- Joins a line terminal of a current transformer to its winding, and keeps that terminal from turning.
- Current: 80 A continuous, 3.2 kA for 1 s.
- Datum: the terminal's axis; heights along the strap.
- Terminal bush: a 12 mm stem passes through, and a 15.8 mm shoulder sits on the outer face. Torque up to 25 N m.
- Case: flat wall behind the outer face. Seats take side thrust at 12.15 mm either side, from 22 to 30.4 mm below the axis, and at 10.65 mm either side, from 27.4 to 35.8 mm above. They bear over the 2 mm next to the wall.
- Above 35.8 mm the room narrows to 11.3 mm and ends at 42.8 mm, with 0.6 mm radii in the corners at the wall.
- Winding end: six bare 2.24 mm wires, gathered into a bundle 9 mm wide, from 35 to 41.5 mm above the axis, on the inner face.
- The coil lies 3.1 mm from the wall.
- 120,000 a year.

Current and torque share one flat piece, so copper is the choice, blanked from 2 mm sheet. That thickness uses the full depth of the seats and leaves 1.1 mm to the coil.

The foot is 24 mm wide and the head 21 mm, each with 0.15 mm of play to its seats. The contacts are about 61 mm apart, so 25 N m becomes about 410 N at each end. Where the strap leaves the bush towards its head it is 24.5 mm wide and sees 410 x 24 / 200 = 49 MPa. Brazing softens copper, so the torque still needs a test.

The middle widens to 26 mm round the hole. The hole is 12.1 mm, which gives the braze 0.05 mm all round the stem.

A tongue 10 mm wide runs up to 42 mm and carries the wires' joint. It is the narrowest section, 20 mm²: 4 A/mm² in service and 160 A/mm² in the one-second fault. All corners are rounded 1 mm for the die.

The model, in CadQuery:

```python
"""Primary strap. Carries the bush, lies between the case's seats, and holds the joint to the winding out beyond the ring."""

import cadquery as cq

FACE = 17.5
WALL = 2
SEAT_L = 8.4
INSIDE = FACE - WALL
STEM_D = 12
BRAZE_GAP = 0.05
STRAP_W, STRAP_T, STRAP_R = 26, 2, 1  # the strap takes the bolt's torque to the case, 410 N at each end for 25 N m
STRAP_FOOT, STRAP_HEAD, STRAP_TIP = (12, -29.5), (10.5, 35), (5, 42)  # corners


def both_sides(half):
    """An outline from its right half."""
    return half + [(-x, y) for x, y in reversed(half)]


def strap_outline():
    (foot_x, foot_y), (head_x, head_y) = STRAP_FOOT, STRAP_HEAD
    return both_sides([STRAP_FOOT, (foot_x, foot_y + SEAT_L), (STRAP_W / 2, 0), (head_x, head_y - SEAT_L), STRAP_HEAD, (STRAP_TIP[0], head_y), STRAP_TIP])


blank = cq.Sketch().polygon(strap_outline() + [STRAP_FOOT]).vertices().fillet(STRAP_R).reset()

strap = (
    cq.Workplane("XY", origin=(0, 0, INSIDE))
    .placeSketch(blank)
    .extrude(-STRAP_T)
    .moveTo(0, 0)
    .hole(STEM_D + 2 * BRAZE_GAP)
)

result = strap
```
